Two battery leads enter the drone's electronics housing from below, through a plain round hole of 20 mm in a 3 mm nylon floor. We need something that keeps rain out there and stops a light tug on the leads from reaching their terminals.

Each lead is 6 mm across and soft-jacketed. They arrive finished: one end has a lug 10 mm wide, the other a shared socket of 13 x 30 mm, and neither comes off again. Fitting is from below, by hand, after the leads are screwed down inside. The place sees spray, vibration and warm leads. Quantity: 100 a year.

The finished ends cannot pass a closed 6 mm hole, so the seal has to open sideways. Silicone moulded in one piece is soft enough for that and stands the warmth.

Two holes of 5.28 mm, 8 mm apart, grip the 6 mm leads with 12 per cent of squeeze. From each, a 0.6 mm slit runs out to the rim. It slants by 35 degrees, so that the squeeze in the floor's hole presses it shut instead of leaving a straight gap.

The body is 21.8 mm across in the 20 mm hole and 3 mm long, like the floor. A 25 mm flange stops it below. Above, a 23 mm bead springs out over the edge and holds against a pull from outside. The nose over the bead tapers to 19 mm, so it starts into the hole by hand.

The part in FreeCAD (millimetres):

```python
"""Power seal."""

import FreeCAD as App
import Part
from FreeCAD import Vector

TUBE_D = 30
LEAD_IN = 0.5
HUB_WALL = 3
POWER_LEADS = (6, 4)
SEAL_SLIT = 0.6
SEAL_SCARF = 35
FLOOR_PORTS = {"power": ((-52, -30), 20), "camera": ((0, -118), 18), "vent": ((0, 60), 6)}  # place, hole
SEAL_GRIP, SEAL_OVER = 0.88, 0.9  # a seal's holes as a share of their leads; its rim over the hole that it fills
SEAL_BEAD = 1.5
SEAL_FLANGE = 2.5


def lead_ways(d, places, reach):
    """Holes along y, each slit out to the rim, so that a lead goes in with its plugs on. The slits slant, so the squeeze shuts them."""
    ways = []
    for y in places:
        ways.append(Part.makeCylinder(SEAL_GRIP * d / 2, 2 * reach, Vector(0, y, -reach)))
        slit = Part.makeBox(SEAL_SLIT, TUBE_D / 2, 2 * reach,
                            Vector(-SEAL_SLIT / 2, 0 if y > 0 else -TUBE_D / 2, -reach))
        slit.rotate(Vector(0, 0, 0), Vector(0, 0, 1), SEAL_SCARF)
        slit.translate(Vector(0, y, 0))
        ways.append(slit)
    return ways[0].multiFuse(ways[1:])


def floor_seal(hole, d, y):
    """Pushed into the hub's floor from below until its bead springs out; it seals two leads and takes their pull."""
    r, ways = hole / 2, lead_ways(d, (y, -y), hole)
    points = [(0, -2), (r + SEAL_FLANGE, -2), (r + SEAL_FLANGE, 0), (r + SEAL_OVER, 0), (r + SEAL_OVER, HUB_WALL),
              (r + SEAL_BEAD, HUB_WALL), (r + SEAL_BEAD, HUB_WALL + 0.6), (r - LEAD_IN, HUB_WALL + 3), (0, HUB_WALL + 3)]
    profile = Part.makePolygon([Vector(x, 0, z) for x, z in points + points[:1]])
    seal = Part.Face(profile).revolve(Vector(0, 0, 0), Vector(0, 0, 1), 360)
    return seal.cut(ways).removeSplitter()


result = floor_seal(FLOOR_PORTS['power'][1], *POWER_LEADS)
Part.show(result)
```
